Output gear and shaft in one for a steering servo; 200,000 a year, greased inside, wet at the top. Datum: underside, on its axis.

- Driven by a glass-filled nylon pinion: 10 teeth, module 0.6, 25 degrees, shift +0.05, teeth 0.08 thin, 10.8 mm away, z 1.8 to 6.3. Backlash 0.04. Ratio 2.6.
- Above z = 6.3 a wheel passes 3.5 mm from the axis.
- Runs on a fixed 5.4 mm nylon journal up to z = 3, with a 6.6 mm thrust face at z = -0.1, and in a 6 mm bearing, z 9.4 to 11.9.
- O-ring 5.8 x 1 at z = 12.65, in a 7.55 recess; the shaft is pushed through it.
- Horn: 25-tooth spline, 5.9 mm, on the top 2.9 mm; end at z = 18.9; 2.6 mm thread-forming screw.
- Turns a slotted coupling, 4.4 mm across, z 3.2 to 7.4; slot 1.96 wide, 1.7 deep.
- Stops at ±90 degrees: faces 1 mm past the axis, from radius 5.1, above z = 6.6.
- Loads: 0.39 N m; 39 N sideways at z = 17.9.

At 0.39 N m the teeth carry 50 N on a 7.8 mm radius. Acetal takes that, slides well on the nylon journal and differs from the pinion's material. One moulding gives 26 teeth, shaft and spline without a joint.

The teeth are 0.04 mm thicker than standard, because acetal is the weaker of the pair. Pockets leave a 1.3 mm web and six ribs inside the rim, so the gear has no thick lump to sink. The shaft is 5.98 mm and slides through the bearing.

The O-ring's bore is 5.55 mm in its recess, and a square spline end would cut it. Both the spline's tip and the run-out of its grooves therefore rise at 20 degrees from 5.3 mm, with rounded edges. The screw's hole is blind, so no water gets down it.

Below, a 5.5 mm socket fits the journal, and a 2 mm blade above it turns the coupling. A tab 2 mm wide, reaching to radius 7, meets the stops.

The part in build123d (millimetres):

```python
"""Output gear."""

from collections import namedtuple
from math import acos, cos, pi, radians, sin, tan
from build123d import *

BASE_H = 4.5
MIDDLE_H = 16
DECK_H = 4
DECK_Z = BASE_H + MIDDLE_H
COVER_Z = DECK_Z + DECK_H
Stage = namedtuple("Stage", "module pinion wheel shift pressure_angle thinning")
STAGE_4 = Stage(0.6, 10, 26, 0.05, 25, 0.08)
BACKLASH = 0.04
END_PLAY = 0.1  # at each thrust face
WHEEL_GAP = 0.5  # between wheels that overlap; their end play takes 0.3 of it at most
DECK_SPIGOT = 1.1
THRUST_H = 0.7
PEDESTAL_H = 2.5
JOURNAL_D = 5.4
GEAR_1_FACE = 1.1
GEAR_2_FACE = 1.5
LAST_FACE = 4  # what gear 3 and the output gear share
WEB = 1.3
GEAR_1_Z = DECK_Z + THRUST_H + END_PLAY
GEAR_2_Z = GEAR_1_Z + GEAR_1_FACE + WHEEL_GAP
GEAR_3_Z = GEAR_2_Z + GEAR_2_FACE + WHEEL_GAP
OUTPUT_Z = DECK_Z + PEDESTAL_H + END_PLAY
OUTPUT_FOOT_D = 8.8
OUTPUT_FOOT_H = GEAR_3_Z - END_PLAY - OUTPUT_Z
OUTPUT_FACE = LAST_FACE + END_PLAY
OUTPUT_RIM_D = 11.2
OUTPUT_RIBS = 6
OUTPUT_HUB_D = 6.6
OUTPUT_SOCKET_H = 3.2
JOURNAL_PLAY = 0.1  # leaves the nylon journal room to swell; the socket's core is lapped to size after trial shots
STOP_TAB_W = 2
STOP_TAB_R = 7
STOP_TAB_H = 8.6
SHAFT_D = 5.98  # slides through the MR106's bore
SHAFT_TOP = 42
SPLINE_TEETH = 25  # standard 25T servo horn spline
SPLINE_D = 5.9
SPLINE_ROOT_D = 5.4
SPLINE_L = 5.2  # its grooves run out inside the cover's boss
SPLINE_GRIP = 2.9  # straight where a horn sits, and of full size behind the lead-in; below it the draft adds to it
SPLINE_DRAFT = 0.5  # keeps the teeth within the seal land
SEAL_LAND_D = 5.95  # at its upper end
SEAL_LEAD_IN = 20  # degrees, for the greased shaft seal (ISO 3601-2): on the spline's tip, and from its grooves up to the seal land
SEAL_LEAD_IN_D = 5.3  # where both begin, smaller than the seal's bore in its recess
SEAL_LEAD_IN_R = 0.5  # rounds their edges
SHAFT_DISH_D = 4.2
HORN_PILOT = 2.2  # for the horn's 2.6 thread-forming screw
HORN_PILOT_H = 9  # blind
BEARING_SEAT_H = 10.5
RIB_T = 0.9
BEARING_W = 2.5
BEARING_Z = COVER_Z + BEARING_SEAT_H - BEARING_W
MOTOR_Z = DECK_Z - DECK_SPIGOT
POT_SHAFT_L = 8.5
POT_FLATS = 2
INSERT_D = 4.4
INSERT_FLOAT = 0.2  # a side
FORK_H = 1.7
FORK_WEB = 0.8
INSERT_H = 2 * FORK_H + FORK_WEB
INSERT_Z = MOTOR_Z + POT_SHAFT_L + END_PLAY - FORK_H
UP = (Align.CENTER, Align.CENTER, Align.MIN)
DOWN = (Align.CENTER, Align.CENTER, Align.MAX)


def level(z):
    return Plane.XY.offset(z)


def polar(radius, angle):
    return radius * cos(angle), radius * sin(angle)


def gear_outline(stage, teeth, shift, thinning, turn):
    """Involute teeth with round roots; at turn = 0 a tooth points along +x."""
    module, alpha, pitch = stage.module, radians(stage.pressure_angle), 2 * pi / teeth
    base = module * teeth / 2 * cos(alpha)
    tip = module * (teeth / 2 + 1 + shift)
    root = tip - 2.25 * module
    start = max(base, root + 0.3 * module)

    def half(radius):
        at = acos(base / radius)
        return (pi / 2 + 2 * shift * tan(alpha) - thinning / module) / teeth + tan(alpha) - alpha - tan(at) + at

    flank = [(r, half(r)) for r in (start, (start + tip) / 2, tip)]
    with BuildSketch() as outline:
        with BuildLine():
            for k in range(teeth):
                a = (k + turn) * pitch
                ThreePointArc(*[polar(r, a - h) for r, h in flank])
                ThreePointArc(polar(tip, a - half(tip)), polar(tip, a), polar(tip, a + half(tip)))
                ThreePointArc(*[polar(r, a + h) for r, h in flank[::-1]])
                ThreePointArc(polar(start, a + half(start)), polar(root, a + pitch / 2), polar(start, a + pitch - half(start)))
        make_face()
    return outline.sketch


def wheel_outline(stage, undersize=0.0):
    return gear_outline(stage, stage.wheel, -stage.shift - undersize / stage.module, BACKLASH - stage.thinning, 0)


def bore_outline(diameter, z0, z1, lead_in):
    """Half section of a bore that has a lead-in at z0, for a revolve."""
    way = 1 if z1 > z0 else -1
    with BuildSketch(Plane.XZ) as half:
        Polygon((0, z0), (diameter / 2 + lead_in, z0), (diameter / 2, z0 + way * lead_in), (diameter / 2, z1), (0, z1), align=None)
    return half.sketch


def bore(diameter, z0, z1, lead_in):
    with BuildPart() as tool:
        revolve(bore_outline(diameter, z0, z1, lead_in), Axis.Z)
    return tool.part


rim_top = OUTPUT_FOOT_H + OUTPUT_FACE
seat, top = BEARING_Z - END_PLAY - OUTPUT_Z, SHAFT_TOP - OUTPUT_Z
land, slope = top - SPLINE_L, tan(radians(SEAL_LEAD_IN))
with BuildPart() as gear:
    with BuildSketch(level(OUTPUT_FOOT_H)):
        add(wheel_outline(STAGE_4))
    extrude(amount=OUTPUT_FACE)
    with BuildPart(mode=Mode.SUBTRACT):  # cored between rim and ribs
        with BuildSketch(level(rim_top)):
            Circle(OUTPUT_RIM_D / 2)
            for k in range(OUTPUT_RIBS // 2):
                Rectangle(OUTPUT_RIM_D + 1, RIB_T, rotation=k * 360 / OUTPUT_RIBS, mode=Mode.SUBTRACT)
            Circle(OUTPUT_FOOT_D / 2 - 0.3, mode=Mode.SUBTRACT)
            Rectangle(OUTPUT_RIM_D, STOP_TAB_W, align=(Align.MAX, Align.CENTER), mode=Mode.SUBTRACT)
        extrude(amount=WEB - OUTPUT_FACE, taper=1)
    Cylinder(OUTPUT_FOOT_D / 2, OUTPUT_FOOT_H, align=UP)
    with Locations((0, 0, rim_top)):
        Cone(OUTPUT_HUB_D / 2 + 0.06, OUTPUT_HUB_D / 2, seat - rim_top, align=UP)
        Box(STOP_TAB_R, STOP_TAB_W, STOP_TAB_H - rim_top, align=(Align.MAX, Align.CENTER, Align.MIN))  # stop tab
    with BuildSketch(Plane.XZ) as shaft:  # bearing seat, and seal land with its lead-in
        ramp_end = land + (SEAL_LAND_D - SEAL_LEAD_IN_D) / 2 / slope
        Polygon((0, seat), (SHAFT_D / 2, seat), (SHAFT_D / 2, seat + BEARING_W), (SEAL_LAND_D / 2, land), (SEAL_LEAD_IN_D / 2, ramp_end), (0, ramp_end), align=None)
        fillet(shaft.vertices().group_by(Axis.Y)[-2], SEAL_LEAD_IN_R)
    revolve(axis=Axis.Z)
    with BuildPart() as spline:
        with BuildSketch(level(top - SPLINE_GRIP)) as teeth:
            step = 2 * pi / SPLINE_TEETH
            Polygon(*[polar(d / 2, (k + f) * step) for k in range(SPLINE_TEETH)
                      for d, f in ((SPLINE_ROOT_D, -0.42), (SPLINE_D, -0.14), (SPLINE_D, 0.14), (SPLINE_ROOT_D, 0.42))], align=None)
        extrude(amount=SPLINE_GRIP - SPLINE_L - SEAL_LEAD_IN_R / 2)  # the teeth merge into the land below its rounded edge
        draft(spline.faces().filter_by(Axis.Z, reverse=True), level(top - SPLINE_GRIP), SPLINE_DRAFT)
        extrude(teeth.sketch, SPLINE_GRIP, dir=(0, 0, 1))
        with BuildSketch(Plane.XZ) as tip:  # lead-in for the shaft seal and the horn
            Polygon((SEAL_LEAD_IN_D / 2, top), (SPLINE_D / 2, top - (SPLINE_D - SEAL_LEAD_IN_D) / 2 / slope), (SPLINE_D / 2, top - SPLINE_GRIP / 2), (SPLINE_D, top), align=None)
            fillet(tip.vertices().group_by(Axis.Y)[1], SEAL_LEAD_IN_R)
        revolve(axis=Axis.Z, mode=Mode.SUBTRACT)
    with BuildSketch(Plane.XZ):
        Polygon((0, top), (0, top - HORN_PILOT_H), (HORN_PILOT / 2 - 0.1, top - HORN_PILOT_H), (HORN_PILOT / 2, top - 0.7), (HORN_PILOT / 2 + 0.3, top - 0.4),
                (SHAFT_DISH_D / 2 - 0.1, top - 0.4), (SHAFT_DISH_D / 2, top), align=None)
    revolve(axis=Axis.Z, mode=Mode.SUBTRACT)
    # socket for the deck's journal, and above it the drive insert's room with the blade that turns it
    add(bore(JOURNAL_D + JOURNAL_PLAY, 0, OUTPUT_SOCKET_H, 0.2), mode=Mode.SUBTRACT)
    ceiling = INSERT_Z + INSERT_H + END_PLAY - OUTPUT_Z
    with BuildPart(mode=Mode.SUBTRACT):
        with Locations((0, 0, OUTPUT_SOCKET_H)):
            Cone(INSERT_D / 2 + INSERT_FLOAT + 0.05, INSERT_D / 2 + INSERT_FLOAT, ceiling - OUTPUT_SOCKET_H, align=UP)
        with Locations((0, 0, ceiling)):
            Box(POT_FLATS, JOURNAL_D, FORK_H, align=DOWN, mode=Mode.SUBTRACT)

result = gear.part
```
